We need the body of a two-jaw air gripper, which is also its cylinder. Datum: finger plane z = 0, centre x = y = 0, jaws moving along x.

- Jaws: 44 wide, 45.7 high, 120 long, from x = ±1, moving 30 out. Three ribs a flank at z = 20.5, 30.5 and 40.5, 7.3 thick at the root, 60 over the tips, flanks at 15°.
- Piston: for a round-ended bore 145 x 93, underside at z = 78.5 when shut, stroke 28 down. Its hollow, 12.5 deep and 110 x 58, lands on the body.
- Rod: 30 diameter, on the axis, in a 34 x 10 bush, with a 2.5 O-ring.
- Cover: seat at z = 95, eight M5.
- Sheet cover: 84 x 68 x 1, let in flush with the jaw side at z = 2, four M3 on 68 x 56.
- Adapter: z = 107, four M12 on 160 x 80, two with 16 H7 sleeves.
- Ports: two G1/8 in front, x = ±48, z = 81. A, at -x, opens the jaws; B, at +x, shuts them.
- Switches: on top of the body's ends, x = ±103. Slots for two 4 mm round magnetic switches, upright in front, x = ±3.2.

Air reaches 8 bar and one jaw may be pulled down with 7,000 N. Room is 300 x 130. Keep it light; 600 a year.

The guide and the bore must stay square to each other under 8 bar, so I make them in one piece of 7075-T6. A joint between them would need screws and add height. The jaw side is milled and its six grooves broached. The part then sits on that guide while the cylinder is cut.

The lower part is 270 long to support the open jaws. Above z = 57 the block is only 186 long, which saves mass and leaves shoulders for the switches.

An oval boss rises from the bore's floor at z = 50 to z = 63. It bridges the jaw channel, holds the bush, with the seal at its foot, and stops the piston.

Hard anodising, 30 µm, protects the grooves from the steel ribs. I cut them with 0.03 play a flank and 0.04 at each tip, of which the coat takes up 0.015. The bore is polished after coating for its seal, and has a 20° lead-in, 2.5 long.

CAD program (build123d, mm):

```python
"""Housing."""

from math import cos, hypot, radians, tan
from build123d import *

M3 = (3, 0.5, 2.5)
M5 = (5, 0.8, 4.2)
M10 = (10, 1.5, 8.5)
M12 = (12, 1.75, 10.2)
G18 = (9.73, 0.907, 8.8)  # ISO 228 G1/8
DRILL_POINT = 140
MOUTH = 0.3  # chamfer at the mouth of a hole
EDGE = 0.4  # chamfer round the mounting face
LEAD_IN = 0.5  # chamfer where the bush goes in
BORE_LEAD_LENGTH, BORE_LEAD_ANGLE = 2.5, 20  # the taper that the quad ring rides up
BORE_LEAD = BORE_LEAD_LENGTH * tan(radians(BORE_LEAD_ANGLE))
LENGTH, WIDTH, HEIGHT = 270, 115, 107
FACE_Z = 2  # the finger pads stand this far out of the housing
SHOULDER_Z = 57
BLOCK_LENGTH = 186
CORNER_X, CORNER_Y = 16, 7.5  # upright bevels at the ends of the guide
BEVEL = 7.5  # along both edges of the jaw face
MOUNT_X, MOUNT_Y, SPARE_Y = 80, 40, 20
MOUNT_THREAD, SPARE_THREAD, SPARE_DRILL = 25, 20, 25  # depths
MOUNT_HOLES = [(sx * MOUNT_X, sy * MOUNT_Y) for sx, sy in ((-1, -1), (1, -1), (1, 1), (-1, 1))]
SLEEVE_HOLES = MOUNT_HOLES[::2]
SLEEVE_D, SLEEVE_DEPTH = 16, 4
SPARE_HOLES = [(sx * MOUNT_X, sy * SPARE_Y) for sx, sy in ((-1, -1), (1, -1), (1, 1), (-1, 1))]
BOLT_BORE_D, BOLT_BORE_Z = 17, 52  # counterbores for ISO 4762 M10 from the jaw side
SIDE_Z, SIDE_BORE_D = 68, 18  # side mounting, for ISO 4762 M10
SIDE_D, SIDE_BORE_DEPTH = 10.5, 30
COVER_SEAT = 12
COVER_Z = HEIGHT - COVER_SEAT
COVER_END = 69  # its straight ends
BULGE_X, BULGE_R, BULGE_BLEND = 27.5, 50, 20
SEAM = 0.25
SCREWS_INNER, SCREWS_OUTER = (23, 51.5), (59, 41.5)
COVER_SCREWS = [(sx * x, sy * y) for sy in (-1, 1) for sx, (x, y) in
                ((-1, SCREWS_OUTER), (-1, SCREWS_INNER), (1, SCREWS_INNER), (1, SCREWS_OUTER))]
COVER_THREAD = 12
COVER_DRILL = 15
RECESS_WIDTH, RECESS_DEPTH, RECESS_Z, RECESS_R = 12.5, 4.5, 30, 3.2
RUN_OUT_LENGTH, RUN_OUT_DEPTH = 7, 8.5  # the pocket in which both slots end
SLOT_X, SLOT_Y, SLOT_D = 3.2, -51.5, 4.3
SLOT_MOUTH, SLOT_FLOOR_Y = 3, -50.5
SLOT_ROUND = 50  # the slots are undercut as far as a drill reaches
PORT_X, PORT_Z, PASSAGE_Y = 48, 81, 47
PORT_THREAD, PASSAGE_D = 7.5, 4
PASSAGES = [(sx * PORT_X, sy * PASSAGE_Y) for sx in (-1, 1) for sy in (-1, 1)]
PORT_DRILL = WIDTH / 2 - PASSAGE_Y
FEED_THREAD = 6.5
PURGE_Z = 26
PURGE_THREAD = 8
FLOOR_PORT_D = 18
PORT_HEIGHT = 2.5
BORE_LENGTH, BORE_WIDTH = 145, 93
BORE_R, BORE_X = BORE_WIDTH / 2, (BORE_LENGTH - BORE_WIDTH) / 2
BORE_FLOOR_Z = 50
BOSS_R, BOSS_Z = 28, 63  # the oval boss on the floor bridges the jaw channel, holds the rod's guide and stops the piston
ROD_BORE = 30
ROD_PASSAGE = 30.3
ROD_LEAD_IN = 1.2  # at the passage's mouth; it also clears the ground radius at the rod's root
BUSH_D, BUSH_LENGTH, BUSH_SUNK = 34, 10, 0.2  # ISO 3547 wrapped bush in an H7 seat
BUSH_Z = BOSS_Z - BUSH_SUNK - BUSH_LENGTH
CHANNEL_Z = 46
JAW_WIDTH, RIB_SPAN = 44, 60
RIB_COUNT, RIB_Z, RIB_PITCH, RIB_ROOT, RIB_ANGLE = 3, 20.5, 10, 7.3, 15
RIB_LEVELS = [RIB_Z + k * RIB_PITCH for k in range(RIB_COUNT)]
TOOTH_RELIEF = 1
FLANK_PLAY, TIP_PLAY = 0.03, 0.04  # on each face, before the housing's coat takes up 0.015
CLEAR = 0.3  # on faces that don't bear
PAD_X = 42
SHEET_LENGTH, SHEET_WIDTH, SHEET_THICK, SHEET_R = 2 * PAD_X, 68, 1, 5.5
SHEET_SCREWS = [(sx * 34, sy * 28) for sx, sy in ((-1, -1), (1, -1), (1, 1), (-1, 1))]
SHEET_THREAD = 6.5
SHEET_DRILL = 8.5
SHEET_Z = FACE_Z + SHEET_THICK
ROD_GROOVE = 3.2
ROD_DEPTH = 2.1
ROD_SEAL_Z = 49.6
SMALL_DEPTH = 1.15
PASSAGE_SEAT_D = 7.3
BRACKET_SCREW = (4.5, -5.5)
SWITCH_X = 103
SWITCH_HOLE_D = 8
SWITCH_SLEEVE = SHOULDER_Z - CHANNEL_Z
UP = (Align.CENTER, Align.CENTER, Align.MIN)
DOWN = (Align.CENTER, Align.CENTER, Align.MAX)
FRONT = Plane.XZ.offset(WIDTH / 2)
REAR = Plane((0, WIDTH / 2, 0), x_dir=(-1, 0, 0), z_dir=(0, 1, 0))


def underside(z):
    """A face that looks down, at that height."""
    return Plane((0, 0, z), x_dir=(1, 0, 0), z_dir=(0, 0, -1))


def turned(*outline):
    """The solid that an outline of (diameter, z) sweeps about z."""
    with BuildPart() as part:
        with BuildSketch(Plane.XZ):
            Polygon(*[(d / 2, z) for d, z in outline], align=None)
        revolve(axis=Axis.Z)
    return part.part


def hole(*steps, point=False, mouth=MOUTH):
    """A hole down from z = 0 in steps of (diameter, depth), with a chamfered mouth and, if blind, the drill's point."""
    outline, top = [(0, 0)] + [(steps[0][0] + 2 * mouth, 0)] * bool(mouth), mouth
    for d, depth in steps:
        outline += [(d, -top), (d, -depth)]
        top = depth
    tip = steps[-1][0] / 2 / tan(radians(DRILL_POINT / 2)) if point else 0
    return turned(*outline, (0, -top - tip))


def tapped(thread, depth, drill, seat=(), mouth=MOUTH):
    """A tapped hole, perhaps under a seat of (diameter, depth)."""
    return hole(*[seat] * bool(seat), (thread[0], depth), (thread[2], drill), point=True, mouth=mouth)


def oval(radius):
    """The bore's outline, or one parallel to it."""
    with BuildSketch() as sketch:
        SlotCenterToCenter(2 * BORE_X, 2 * radius)
    return sketch.sketch


def cover_outline(grow=0, width=WIDTH):
    """The cover from above: straight ends that bulge round the bore."""
    with BuildSketch() as sketch:
        Rectangle(2 * (COVER_END + grow), width)
        SlotCenterToCenter(2 * BULGE_X, 2 * (BULGE_R + grow))
        fillet([v for v in sketch.vertices() if 1 < abs(v.Y) < BULGE_R], BULGE_BLEND - grow)
    return sketch.sketch


def port_centre(x, y, d):
    """Centre of the round undercut of diameter d that reaches from the bore to the middle of the passage at x, y."""
    out = (abs(x) - BORE_X) * (1 if x > 0 else -1), y
    back = d / 2 / hypot(*out)
    return x - out[0] * back, y - out[1] * back


def rib_half(y, play=0):
    """Half the thickness of a rib at y from the middle, or of its groove, with play on each flank."""
    return RIB_ROOT / 2 - (y - JAW_WIDTH / 2) * tan(radians(RIB_ANGLE)) + play / cos(radians(RIB_ANGLE))


def guide_section(bottom, top, channel=False):
    """The corners (y, z) of a jaw's ribbed section, or of the channel round it."""
    clear, tip_play, play, relief = (CLEAR, TIP_PLAY, FLANK_PLAY, TOOTH_RELIEF) if channel else (0, 0, 0, 0)
    root, tip = JAW_WIDTH / 2 + clear, RIB_SPAN / 2 + tip_play
    rib = [(root, rib_half(root, play) + relief / 2)] * bool(relief) + [(y, rib_half(y, play)) for y in (root + relief, tip)]
    flank = [(root, bottom)]
    for z in RIB_LEVELS:
        flank += [(y, z - half) for y, half in rib] + [(y, z + half) for y, half in reversed(rib)]
    flank.append((root, top))
    return flank + [(-y, z) for y, z in reversed(flank)]


def guide_outline():
    """The corners (x, y) of the housing's long lower part."""
    x, y = LENGTH / 2, WIDTH / 2
    end = [(x - CORNER_X, -y), (x, CORNER_Y - y), (x, y - CORNER_Y), (x - CORNER_X, y)]
    return end + [(-u, -v) for u, v in end]


with BuildPart() as housing:
    # Jaw guide and cylinder block
    with BuildSketch(Plane.XY.offset(FACE_Z)):
        Polygon(*guide_outline(), align=None)
    extrude(amount=SHOULDER_Z - FACE_Z)
    with Locations((0, 0, SHOULDER_Z)):
        Box(BLOCK_LENGTH, WIDTH, HEIGHT - SHOULDER_Z, align=UP)
    chamfer(housing.faces().sort_by(Axis.Z)[-1].edges(), EDGE)
    with BuildSketch(Plane.YZ):
        Polygon((WIDTH / 2 - BEVEL, FACE_Z), (WIDTH / 2, FACE_Z), (WIDTH / 2, FACE_Z + BEVEL), align=None)
        mirror(about=Plane.YZ)
    extrude(amount=LENGTH / 2, both=True, mode=Mode.SUBTRACT)

    # Jaw channel with its six grooves, and the sheet cover's recess
    with BuildSketch(Plane.YZ):
        Polygon(*guide_section(0, CHANNEL_Z, channel=True), align=None)
    extrude(amount=LENGTH / 2, both=True, mode=Mode.SUBTRACT)
    with BuildSketch(Plane.XY.offset(FACE_Z)):
        RectangleRounded(SHEET_LENGTH + 2 * SEAM, SHEET_WIDTH + 2 * SEAM, SHEET_R + SEAM)
    extrude(amount=SHEET_THICK, mode=Mode.SUBTRACT)
    with Locations(underside(SHEET_Z)), Locations(*SHEET_SCREWS):
        add(tapped(M3, SHEET_THREAD, SHEET_DRILL, mouth=0), mode=Mode.SUBTRACT)

    # Cover seat, oval bore, boss and rod guide
    seat = Plane.XY.offset(COVER_Z)
    extrude(seat * cover_outline(SEAM, WIDTH + 2), COVER_SEAT, mode=Mode.SUBTRACT)
    extrude(seat * oval(BORE_R), BORE_FLOOR_Z - COVER_Z, mode=Mode.SUBTRACT)
    seat_face = housing.faces().filter_by_position(Axis.Z, COVER_Z, COVER_Z).filter_by(Axis.Z)[0]
    chamfer(seat_face.inner_wires()[0].edges(), BORE_LEAD, BORE_LEAD_LENGTH, reference=seat_face)
    extrude(Plane.XY.offset(BORE_FLOOR_Z) * oval(BOSS_R), BOSS_Z - BORE_FLOOR_Z)
    with Locations(underside(CHANNEL_Z)):
        add(hole((ROD_PASSAGE, BOSS_Z - CHANNEL_Z), mouth=ROD_LEAD_IN), mode=Mode.SUBTRACT)
    with Locations((0, 0, BOSS_Z)):
        add(hole((BUSH_D, BOSS_Z - BUSH_Z), mouth=LEAD_IN), mode=Mode.SUBTRACT)
    with Locations((0, 0, ROD_SEAL_Z)):
        Cylinder(ROD_BORE / 2 + ROD_DEPTH, ROD_GROOVE, mode=Mode.SUBTRACT)
    with Locations(seat), Locations(*COVER_SCREWS):
        add(tapped(M5, COVER_THREAD, COVER_DRILL, mouth=0), mode=Mode.SUBTRACT)

    # Mounting face and side mounting
    for x, y in MOUNT_HOLES:
        sleeve = (SLEEVE_D, SLEEVE_DEPTH) if (x, y) in SLEEVE_HOLES else ()
        with Locations((x, y, HEIGHT)):
            add(tapped(M12, MOUNT_THREAD, HEIGHT - BOLT_BORE_Z, sleeve), mode=Mode.SUBTRACT)
    with Locations(underside(FACE_Z)), Locations(*MOUNT_HOLES):
        add(hole((BOLT_BORE_D, BOLT_BORE_Z - FACE_Z)), mode=Mode.SUBTRACT)
    with Locations(Plane.XY.offset(HEIGHT)), Locations(*SPARE_HOLES):
        add(tapped(M10, SPARE_THREAD, SPARE_DRILL), mode=Mode.SUBTRACT)
    with Locations(FRONT), Locations((-MOUNT_X, SIDE_Z), (MOUNT_X, SIDE_Z)):
        add(hole((SIDE_BORE_D, SIDE_BORE_DEPTH), (SIDE_D, WIDTH)), mode=Mode.SUBTRACT)
    with Locations(REAR), Locations((-MOUNT_X, SIDE_Z), (MOUNT_X, SIDE_Z)):  # sleeve seats
        add(hole((SLEEVE_D, SLEEVE_DEPTH)), mode=Mode.SUBTRACT)

    # Air: A rises into the cover, B falls to the bore's floor
    for x, y in PASSAGES:
        end = PORT_Z - PASSAGE_D if x < 0 else BORE_FLOOR_Z
        with Locations((x, y, COVER_Z)):
            add(hole((PASSAGE_SEAT_D, SMALL_DEPTH), (PASSAGE_D, COVER_Z - end), point=True, mouth=0), mode=Mode.SUBTRACT)
    with Locations(*[(*port_centre(x, y, FLOOR_PORT_D), BORE_FLOOR_Z) for x, y in PASSAGES if x > 0]):
        Cylinder(FLOOR_PORT_D / 2, PORT_HEIGHT, align=UP, mode=Mode.SUBTRACT)
    with Locations(FRONT), Locations((-PORT_X, PORT_Z), (PORT_X, PORT_Z)):
        add(tapped(G18, PORT_THREAD, PORT_DRILL), mode=Mode.SUBTRACT)
    with Locations(REAR), Locations((-PORT_X, PORT_Z), (PORT_X, PORT_Z)):  # hose-free feeds
        add(tapped(M5, FEED_THREAD, PORT_DRILL, mouth=0), mode=Mode.SUBTRACT)
    with Locations(FRONT), Locations((0, PURGE_Z)):
        add(tapped(M5, PURGE_THREAD, (WIDTH - JAW_WIDTH) / 2, mouth=0), mode=Mode.SUBTRACT)

    # Switch recess and its slots
    with BuildSketch(FRONT):
        with Locations((0, RECESS_Z)):
            RectangleRounded(RECESS_WIDTH, HEIGHT, RECESS_R, align=(Align.CENTER, Align.MIN))
    extrude(amount=-RECESS_DEPTH, mode=Mode.SUBTRACT)
    with BuildSketch(FRONT):
        with Locations(*[(x, RECESS_Z + RUN_OUT_LENGTH / 2 + HEIGHT / 2) for x in (-SLOT_X, SLOT_X)]):
            SlotCenterToCenter(HEIGHT, SLOT_MOUTH, rotation=90)
    extrude(amount=-(WIDTH / 2 + SLOT_FLOOR_Y), mode=Mode.SUBTRACT)
    with BuildSketch(FRONT):
        with Locations((0, RECESS_Z)):
            RectangleRounded(RECESS_WIDTH, RUN_OUT_LENGTH, RECESS_R, align=(Align.CENTER, Align.MIN))
    extrude(amount=-RUN_OUT_DEPTH, mode=Mode.SUBTRACT)
    with Locations((-SLOT_X, SLOT_Y, COVER_Z), (SLOT_X, SLOT_Y, COVER_Z)):
        add(hole((SLOT_D, SLOT_ROUND), point=True, mouth=0), mode=Mode.SUBTRACT)

    # Through the shoulders: the brackets' sleeves and screws
    for side in (-1, 1):
        with Locations((side * SWITCH_X, 0, SHOULDER_Z)):
            add(hole((SWITCH_HOLE_D, SWITCH_SLEEVE)), mode=Mode.SUBTRACT)
        with Locations((side * (BLOCK_LENGTH / 2 + BRACKET_SCREW[0]), side * BRACKET_SCREW[1], SHOULDER_Z)):
            Cylinder(M3[0] / 2, SHOULDER_Z - CHANNEL_Z, align=DOWN, mode=Mode.SUBTRACT)

result = housing.part
```
